Each cylinder carries its type, serial number, date and 7 MPa rating on its top face, where oil, coolant mist and wiping hands reach it; 600 a year. From the front end of that face, which is flat over 29.4 mm of its width, the seat of a hose fitting, 15 mm across, is centred at 20 mm, and a joint that must stay free for service crosses at 97 mm. The text has to be read with both hoses connected.

Oil and wiping would soon spoil paper, so the label is self-adhesive PET film, 0.2 mm thick. The quantity is small, so it is cut by laser and needs no die.

The free length runs from the fitting's seat at 27.5 mm to the joint at 97 mm. A label of 47 × 19 mm fits there with 22 mm of length to spare, so it stays clear of the sealing face and of a spanner on the fitting. Across the face it leaves about 5 mm at each side, which keeps its edges away from the corners, where handling would peel them. It is a plain rectangle and lies flat.

CAD program (CadQuery, mm):

```python
"""Label. The origin is the middle of its adhesive side, 61 mm from the front end of the cylinder's top face; its length runs along x."""

import cadquery as cq

LABEL_L = 47
LABEL_W = 19
LABEL_T = 0.2

result = cq.Workplane("XY").rect(LABEL_L, LABEL_W).extrude(LABEL_T)
```
